The drive roller of a belt conveyor turns in two blocks, one bolted outside each side of the bed. Design one block that serves both sides.

Datum: the roller's axis, x into the bed, z up.
- Self-aligning bearing, 72 mm outside, 23 wide, its middle 17.5 mm out from the bed's side. Circlips must be able to locate it from both faces.
- Four M10 bolts with 20 mm washers into the bed at x = 60 and 82, z = ±18. The block must shift 1.5 mm each way to square the roller. A jack bolt pushes on its end at x = 100.
- A cross bar rests at z = 25, from x = -48 to -66, held by an M6 screw with a 17 mm washer from below at x = -57.
- A cover sheet lies on top at z = 43, with M4 screws at x = 45 and 85.

Room: 39 mm out from the bed within 30 mm of the axis, where the shaft's guard tube ends, 73 mm elsewhere, and nothing beyond x = -66. Load: 3 kN down and 3.5 kN toward the bed. 80 a year.

I mill it from S235 plate, 35 mm thick. That centres the bearing at 17.5 mm and leaves 6 mm on each side, enough for a 2.65 mm circlip groove and a shoulder behind it. The same block turned over fits the other side.

Round the bearing the outline is a 43 mm radius, which meets the cover at z = 43. The ring is 7 mm thick there, and 5.5 mm at the grooves. The load points into the bed and down, where the body runs on 100 mm to the jack bolt.

The bolt holes are 13 mm, so M10 bolts leave the 1.5 mm for squaring. At 25 kN each and a friction of 0.15, a bolt holds 3.75 kN. The load turns the block with 3 kN × 71 mm = 213 N·m, which is 2.5 kN at each bolt, 21.1 mm from their middle. With its share of the 3 kN the worst bolt takes 3.0 kN, while the jack bolt bears the 3.5 kN toward the bed. Without the jack bolt it would take 3.7 kN and only just hold, so the jack bolt stays tight against the block.

A 12 mm thick ledge reaches out to x = -66 under the cross bar, with 3 mm fillets at its root. Its 9 mm hole lets the M6 screw follow when the block is shifted.

The model, in OpenSCAD:

```openscad
// Head bearing block, drawn lying on one face: x into the bed, y up (the brief's z), z through the thickness.
// The roller's axis is at x = y = 0.

$fn = 96;

eps = 0.01;
SIDES = [-1, 1];  // below, above the axis
M4 = [4, 0.7];  // ISO 261: diameter, pitch
RUN_OUT = 3;  // pitches of core hole under a blind thread
DRILL_POINT = 118;  // the drill's angle
LEAD_IN = 1;
HEAD_X = 1310;
ROLLER_D = 90;
BEARING_D = 72;
BEARING_W = 23;
BORE_GROOVE = [75, 2.65];  // DIN 472: diameter, width
BLOCK_R = 43;
BLOCK_L = 100;
BLOCK_H = 64;
BLOCK_T = 35;
BLOCK_SCREW_Z = 18;
SQUARING_HOLE = 13;
HEAD_SCREWS = [for (x = [60, 82], s = SIDES) [x, s * BLOCK_SCREW_Z]];  // four hold the load
NIP_GAP = 4;
GATE_X = 1380;
NOSE_T = 20;
NOSE_X = GATE_X - HEAD_X - NIP_GAP;
NOSE_Z = ROLLER_D / 2 - NOSE_T;
NOSE_SCREW_X = 57;
LEDGE_T = 12;
LEDGE_HOLE = 9;
LEDGE_FILLET = 3;
NIP_COVER_SCREW_XS = [45, 85];
NIP_COVER_TAP = 8;

// The tap drill of a thread.
function core(size) = size[0] - size[1];

// A blind thread down from z = 0, with the core hole and the drill's point beyond it.
module tap(size, length) {
    r = core(size) / 2;
    depth = length + RUN_OUT * size[1];
    rotate([180, 0, 0])
        rotate_extrude()
            polygon([
                [0, -eps],
                [size[0] / 2, -eps],
                [size[0] / 2, length],
                [r, length],
                [r, depth],
                [0, depth + r / tan(DRILL_POINT / 2)]
            ]);
}

module outline() {
    // the round end and the cross bar's ledge, with fillets between them
    offset(r = -LEDGE_FILLET) offset(delta = LEDGE_FILLET) {
        circle(BLOCK_R, $fn = 192);
        translate([-NOSE_X, NOSE_Z - LEDGE_T])
            square([NOSE_X, LEDGE_T]);
    }
    translate([0, -BLOCK_H / 2])
        square([BLOCK_L, BLOCK_R + BLOCK_H / 2]);
}

// The bore with its lead-ins and ring grooves, alike about the middle of the block.
module bearing_seat() {
    r = BEARING_D / 2;  // ISO 15 outer ring, H7
    groove_r = BORE_GROOVE[0] / 2;
    groove_z = BEARING_W / 2;
    translate([0, 0, BLOCK_T / 2])
        rotate_extrude($fn = 192)
            for (m = [0, 1])
                mirror([0, m])
                    polygon([
                        [0, -1],
                        [r, -1],
                        [r, groove_z],
                        [groove_r, groove_z],
                        [groove_r, groove_z + BORE_GROOVE[1]],
                        [r, groove_z + BORE_GROOVE[1]],
                        [r, BLOCK_T / 2 - LEAD_IN],
                        [r + LEAD_IN + eps, BLOCK_T / 2 + eps],
                        [0, BLOCK_T / 2 + eps]
                    ]);
}

difference() {
    linear_extrude(BLOCK_T) outline();

    bearing_seat();

    for (p = HEAD_SCREWS)
        translate([p[0], p[1], -eps])
            cylinder(d = SQUARING_HOLE, h = BLOCK_T + 2 * eps);

    translate([-NOSE_SCREW_X, NOSE_Z + eps, BLOCK_T / 2])
        rotate([90, 0, 0])
            cylinder(d = LEDGE_HOLE, h = LEDGE_T + 2 * eps);

    for (x = NIP_COVER_SCREW_XS)
        translate([x, BLOCK_R, BLOCK_T / 2])
            rotate([-90, 0, 0])
                tap(M4, NIP_COVER_TAP);
}
```
